- The pivot at one end of a robot's elbow rod. It joins the rod's eye to a fork.
- Everything is measured along the pin from the middle of the eye.
- Rod: two taper roller bearings of 25 bore. The backs of their inner rings lie at −31 and +31, with a spacer between. A shaft seal 32 × 47 × 7 closes each end of the eye; the near one runs on the pin from −40 to −33.
- Near ear: a plate from −70 to −42, bore 32, opened to 44 over its outer 6 mm.
- Far ear: from +42 to +70, bore 32, opened to 48 over its outer 10 mm for the nut, and filled by a sleeve of 25 bore from +31 to +61. A locknut M25 × 1.5, 9 wide, presses on that sleeve.
- Load: up to 38 kN across the pin, in both directions, shared by the two ears.
- The pin must not turn in the near ear, and a fitter must be able to pull it out from that side.
- Outdoor-type dust and splashes at the head.
- 800 a year.

Each ear takes 19 kN. From the near ear's middle at 53 to the bearing's middle at 23.5 is 29.5 mm, so the pin bends with 19 × 29.5 = 560 N m. On 25 mm that is about 365 MPa, reversing. This calls for quenched and tempered 42CrMo4, which is turned and threaded from bar.

The pin steps down in one direction, so it goes in from the near side. A head of 43.8, 6 thick, sits in the ear's recess. The next step is 32.04, ground for a press fit in the 32 bore, which keeps the pin from turning. It ends with the ear, at −42. From there to −31, where its shoulder meets the first inner ring, the pin is ground to 31.97. These 11 mm are pushed right through the ear, and at 32.04 the press fit would score them lengthwise where the seal runs.

The corner at −31 has a radius of 0.5, which clears the ring's own 0.6. The pin bends there with 19 × 22 = 418 N m, or 272 MPa, and a sharp corner would about triple that, past the steel's yield of 650 MPa. The radius still leaves about 640 MPa at full load, so 38 kN may come only as a peak: the steel bears about 450 MPa in endless reversals, which is some 27 kN.

From there 25 mm runs through bearings, spacer and sleeve to +73, 3 mm past the nut, so the nut's whole thread is engaged. An M12 thread in the head, 20 deep, takes a puller. The press of 0.04 gives about 110 MPa over 22 mm of the bore, so at a friction of 0.12 the pin takes some 29 kN to draw. An M8 screw of class 8.8 yields at 23 kN; an M12 bears 54 kN.

CAD program (CadQuery, mm):

```python
"""Rod pin."""

import cadquery as cq

LEAD = 0.5  # lead-in chamfer

ROD_EYE_HALF = 40
LUG_Y = (42, 70)
ROD_BEARING_WIDTH = 15  # 32005
ROD_SEAT = 24

ROD_CONE = ROD_EYE_HALF - ROD_SEAT + ROD_BEARING_WIDTH
ROD_PIN = [(43.8, -LUG_Y[1], 6 - LUG_Y[1]), (32.04, 6 - LUG_Y[1], -LUG_Y[0]), (31.97, -LUG_Y[0], -ROD_CONE), (25, -ROD_CONE, LUG_Y[1] + 3)]  # pressed only in the ear, which the seal's track passes freely
ROD_PIN_RADIUS = 0.5  # in the corner at the first inner ring, whose own is 0.6
ROD_PIN_HOLE = (12, 20)  # for the puller, which draws with 29 kN
PITCH = 1.75
DRILL = 10.3


def cylinder(d, z0, z1):
    return cq.Workplane("XY", origin=(0, 0, z0)).circle(d / 2).extrude(z1 - z0)


head, ear, track, journal = [cylinder(*step) for step in ROD_PIN]
pin = (
    head.edges("%CIRCLE").chamfer(LEAD)
    .union(ear)
    .union(track.faces(">Z").edges().chamfer(LEAD))
    .union(journal.faces(">Z").edges().chamfer(LEAD))
)

d, depth = ROD_PIN_HOLE
pin = (
    pin.cut(cylinder(d, -LUG_Y[1], depth - LUG_Y[1]))
    .cut(cylinder(DRILL, -LUG_Y[1], depth + 3 * PITCH - LUG_Y[1]))
)

result = (
    pin.edges("%CIRCLE")
    .filter(lambda e: abs(e.Center().z + ROD_CONE) < 1e-3 and e.radius() < 13)
    .fillet(ROD_PIN_RADIUS)
)
```
